Washing nozzles screw into small connectors on a spray pipe, three to each machine and 180 a year. The pipe is mild steel, 21.3 mm outside with a 2.6 mm wall, and has a 12 mm hole where each connector goes. The nozzle has a G3/8 thread 11 mm long and a 17 mm hexagon, and seals on the connector's outer face. Water comes at 16 bar. The nozzles must all point the same way, and crews unscrew them often to clear grit.

The boss has to find its own place on a round pipe and give the nozzle a full thread. A spigot, 11.8 mm across and 4 mm long, drops into the hole and passes the 2.6 mm wall, so the boss stays centred while it is welded. It doesn't hold the boss upright: with 0.2 mm of play it can lean about 5 degrees round the pipe. So the outer faces of all three are screwed tight against one straight bar while they are tacked.

The foot is flat and the pipe is round, so they touch only along the top. The gap is 1.8 mm beside the spigot and over 10 mm at the rim, which is wider than the pipe, so a plain fillet weld round the rim can't close the joint. So the wedge on each side is filled with weld from the spigot out to 9 mm from the boss's axis, where it is 5 mm high, and runs into the fillets at the two ends. It opens outward, so the welding wire reaches it from the side. Each pipe is then tested with water at 24 bar.

The body is 22 mm across and 18 mm long. The G3/8 thread runs 13 mm deep, 2 more than the nozzle's, so the nozzle seats on the face before it runs out of thread. A 17 mm hexagon is too narrow to seal there: it overlaps the 16.66 mm thread by only 0.17 mm all round. So I ask the nozzle's designer for a 22 mm hexagon on a 17 x 21 x 1.5 mm sealing ring. The boss's face is flat out to 21 mm and carries the whole ring, and 9.5 mm of the nozzle's thread still go into the boss. About 2.7 mm of wall remain round the thread. An 8 mm bore leads the water in.

Pressure hardly matters: 1.6 MPa inside the ring's 17 mm bore push the nozzle out with only 360 N. I turn and tap the boss from S235, which welds to the pipe without preheating.

CAD program (build123d, mm):

```python
"""Pipe branch."""

from collections import namedtuple
from build123d import *

Port = namedtuple("Port", "thread pitch stud spanner nut stem bend ferrule grip hose bore drill")  # ISO 228 threads
G38 = Port(16.66, 1.337, 11, 22, 20, 12, 14, 19, 26, 14, 8, 15.25)
Branch = namedtuple("Branch", "port d length hole")  # welded on the water pipes
NOZZLE_BRANCH = Branch(G38, 22, 18, 12)  # its face carries a 17 x 21 sealing ring
BRANCH_SPIGOT = 4


def outline(*corners):
    """A flat outline through corners (x, y) or (x, y, radius)."""
    with BuildSketch() as flat:
        with BuildLine():
            Polyline(*[c[:2] for c in corners], close=True)
        make_face()
        for x, y, radius in (c for c in corners if len(c) > 2):
            fillet(flat.vertices().sort_by_distance((x, y, 0))[0], radius)
    face = flat.sketch.face()
    return Sketch([face if face.normal_at().Z > 0 else -face])


def turned(*rows):
    """Half the section of a round piece, through rows (diameter, z) or (diameter, z, chamfer)."""
    corners, points = [Vector(r[0] / 2, r[1]) for r in rows], []
    for k, (row, corner) in enumerate(zip(rows, corners)):
        beside = (corners[k - 1], corners[(k + 1) % len(rows)])
        points += [corner + (other - corner).normalized() * row[2] for other in beside] if len(row) > 2 else [corner]
    return Plane.XZ * outline(*[(p.X, p.Y) for p in points])


def weld_branch(size, d, length, hole):
    """Its flat foot stands on a round pipe: weld fills the wedge on each side, from the spigot outward."""
    spigot, floor = hole - 0.2, length - size.stud - 5
    with BuildPart() as branch:
        revolve(turned((size.bore, -BRANCH_SPIGOT), (spigot, -BRANCH_SPIGOT), (spigot, 0), (d, 0), (d, length, 0.5), (size.thread, length), (size.thread, length - size.stud - 2), (size.drill, length - size.stud - 2),
                       (size.drill, floor), (size.bore, floor)), Axis.Z)
    return branch.part


result = weld_branch(*NOZZLE_BRANCH)
```
